A toothed belt inside a robot's elbow has to be looked at, and its tension measured, a few times in the arm's life. The cast housing has a 50 by 27 mm opening for this, in a flat land that reaches 39 mm from the centre lengthwise and 21 mm across. Two M4 threads lie on the long centre line, 32 mm either side of the centre. Between checks the opening must be shut against spatter and dust. There is no pressure and no load beyond a knock. 400 arms are built a year.

Nothing here asks for more than a flat lid. It is laser-cut from 2 mm DC01 sheet and painted, with no tooling and no bend. Steel of that thickness takes a knock and does not bow between two screws 64 mm apart.

The plate is 78 by 42 mm and covers the whole land. It overlaps the opening by 14 mm at each end and 7.5 mm along each side, so spatter has no direct way in. Fine dust would still creep through a dry joint between painted sheet and casting, so the lid is bedded in a thin film of neutral silicone gasket, which is renewed at each check. The corners have 6 mm radii and the cut edges are deburred before painting, which leaves nothing sharp to catch a sleeve.

The holes are 4.5 mm for M4 screws. They sit midway between the opening's end and the plate's edge, 7 mm from each.

CAD program (CadQuery, mm):

```python
"""Belt hatch."""

import cadquery as cq

BELT_HATCH = (78, 42, 2)

hatch = (
    cq.Workplane("XY")
    .box(*BELT_HATCH, centered=(True, True, False))
    .edges("|Z")
    .fillet(6)
)

# Clearance holes
hatch = (
    hatch.cut(
        cq.Workplane("XY")
        .pushPoints([(64 / 2, 0), (-64 / 2, 0)])
        .circle(4.5 / 2)
        .extrude(BELT_HATCH[2])
    )
)

result = hatch
```
